- Throws a packed rescue parachute out of its canister when a gas generator fires below it, and keeps the hot gas off the cloth.
- Datum: the canister's floor, on the canister's axis.
- Canister: PA12, 132.8 mm bore. A 2 mm, 45° slope joins floor and wall. The generator lies in a well 106 mm across and ends 1 mm below the floor.
- Pack: pressed hard, 720 g, resting on the piston over nearly its whole area. Its lowest 20 mm are 129.6 mm across; above that it fills the bore.
- Push: about 1.35 kN, once.
- It may leave with the parachute, so it should be light.
- It waits for years between −20 and 50 °C and must never stick.
- 50 a year.

The gas acts on about 137 cm², so 1.35 kN is only 0.1 MPa. A thin nylon disc alone would still break under that. Here the hard pack backs it all over, and the floor works as a seal, not as a beam. I make it 1.6 mm thick; firing tests must prove it.

A plain disc could tilt and jam. A 1.2 mm wall, 20 mm high, guides it and closes round the narrower foot of the pack. The outside is 132.3 mm, which leaves a gap of 0.25 mm all round, narrow enough to hold back most of the gas. Cup and canister are both PA12, so heat and cold hardly change it. Printing can: at this size either diameter may be 0.3%, or 0.4 mm, off, and together they can use up the 0.5 mm between them. So each cup must be tried in its own canister before packing, and its wall sanded until it slides freely from end to end. The errors can also add up the other way and open the gap to 0.65 mm all round, which would let far more hot gas through to the cloth. So a cup with clearly more than 0.5 mm of play from side to side must be replaced by one printed larger to suit. The lower edge has a 2.2 mm chamfer to clear the canister's slope, and the inner corner is thickened.

The cup weighs about 30 g. At 50 a year a mould wouldn't pay, so it is printed from PA12 powder.

The part in FreeCAD (millimetres):

```python
"""Parachute piston. A cup between the gas and the cloth, which throws the pack out and leaves with it."""

import FreeCAD as App
import Part
from FreeCAD import Vector

CHUTE_D = 136
CHUTE_WALL = 1.6
PISTON_H, PISTON_FLOOR, PISTON_WALL, PISTON_GAP = 20, 1.6, 1.2, 0.25
CHUTE_BORE = CHUTE_D / 2 - CHUTE_WALL

r = CHUTE_BORE - PISTON_GAP
points = [
    (0, 0),
    (r - 2.2, 0),
    (r, 2.2),
    (r, PISTON_H),
    (r - PISTON_WALL, PISTON_H),
    (r - PISTON_WALL, PISTON_FLOOR + 1.4),
    (r - PISTON_WALL - 1.4, PISTON_FLOOR),
    (0, PISTON_FLOOR),
]
profile = Part.makePolygon([Vector(x, 0, z) for x, z in points + points[:1]])
piston = Part.Face(profile).revolve(Vector(0, 0, 0), Vector(0, 0, 1), 360)

result = piston
Part.show(result)
```
